A small suction fan in a window cleaning robot needs its bladed wheel. Datum: the motor shaft's shoulder, z = 0, with the air coming from below; mm.

- It must give about 2.8 kPa at 4 L/s and 19,000 rpm, turning clockwise seen from above.
- A steel hub, hexagon 8.5 across flats with 0.6 corner radii, lies from z 0 down to −6.5. Its end faces must stay bare for a 5 mm shoulder above and a 7 mm washer below.
- A separate ring with a 20 mm eye closes the wheel below. Its inner face is at z −9.3, and the wheel must join it firmly.
- The housing has a 77 bore; its ceiling is at z 4, with screw heads at R14 down to z 1.6.
- Damp air; starting torque 0.04 N m.
- 60,000 a year.

Pressure sets the diameter. At 70 mm the tip runs at 70 m/s, and half of ρu² is 2.9 kPa; that leaves 3.5 mm to the housing. The spinning stress is of the order of ρu² = 1,360 x 70² = 6.7 MPa, which glass-filled nylon carries easily.

The wheel is moulded round the hub, so the hexagon drives it without play. The plastic laps 1 mm over both ends but leaves a 7.4 mm opening, through which shoulder and washer reach bare steel.

Nine blades, 1.3 mm thick, curve backward from R12 to R34 under a 1.5 mm disk. They have 0.6° of draft, so the mould opens along the axis. Each is 0.6 mm longer than the 7.8 mm passage, to enter the closing ring and be welded there.

CAD program (CadQuery, mm):

```python
"""Impeller. Back disk and backward-curved blades, moulded round the hub and lapping both of its ends; z = 0 is the level of the shaft's shoulder."""

import math
import cadquery as cq

IMPELLER_D = 70
BLADE_H = 7.8
DISK_T = 1.5
GROOVE = 0.6
BLADES, BLADE_T, BLADE_DRAFT, BLADE_LINE = 9, 1.3, 0.6, [(12, 0), (23, 40), (34, 65)]  # radius and angle along a blade
IMPELLER_HUB = 6.5
IMPELLER_HUB_AF = 8.5
HUB_LAP = 1


def polar(r, angle):
    return r * math.cos(math.radians(angle)), r * math.sin(math.radians(angle))


def section(points):
    """A half-section of (radius, height) points, to be revolved about Z."""
    return cq.Workplane("XZ").polyline(points).close()


def hexagon(across, height):
    return (
        cq.Workplane("XY")
        .polygon(6, across / math.cos(math.radians(30)))
        .extrude(height)
        .edges("|Z")
        .fillet(0.6)
    )


def blade(thickness):
    """One drafted blade: its section swung along the arc, with a half cone at each end."""
    line = [cq.Vector(*polar(r, angle)) for r, angle in BLADE_LINE]
    start, end = line[0], line[-1]
    centre = cq.Edge.makeThreePointArc(*line).arcCenter()
    radius = (start - centre).Length
    sweep = math.degrees((start - centre).getAngle(end - centre))
    height = BLADE_H + GROOVE
    root = thickness / 2
    tip = root - height * math.tan(math.radians(BLADE_DRAFT))

    def upright(point, across):
        return cq.Workplane(cq.Plane(point - cq.Vector(0, 0, DISK_T), across, across.cross(cq.Vector(0, 0, 1))))

    def rounded_end(point, across):
        return (
            upright(point, across)
            .polyline([(0, 0), (root, 0), (tip, -height), (0, -height)])
            .close()
            .revolve(180, (0, 0, 0), (0, 1, 0))
        )

    return (
        upright(start, start - centre)
        .polyline([(-root, 0), (root, 0), (tip, -height), (-tip, -height)])
        .close()
        .revolve(sweep, (-radius, 0, 0), (-radius, 1, 0))
        .union(rounded_end(start, centre - start))
        .union(rounded_end(end, end - centre))
    )


boss, mouth, low = IMPELLER_HUB_AF / 2 + 1.8, IMPELLER_HUB_AF / 2 - 0.55, -IMPELLER_HUB - HUB_LAP
impeller = section([(mouth, 0), (mouth, -IMPELLER_HUB), (mouth + 0.1, low), (boss - 0.2, low), (boss, -DISK_T), (IMPELLER_D / 2, -DISK_T), (IMPELLER_D / 2, 0), (boss, 0), (boss - 0.5, HUB_LAP), (mouth + 0.1, HUB_LAP)]).revolve(360, (0, 0, 0), (0, 1, 0))
one_blade = blade(BLADE_T)
for k in range(BLADES):
    impeller = impeller.union(one_blade.rotate((0, 0, 0), (0, 0, 1), 360 * k / BLADES))
impeller = impeller.cut(hexagon(IMPELLER_HUB_AF, -IMPELLER_HUB))

result = impeller
```
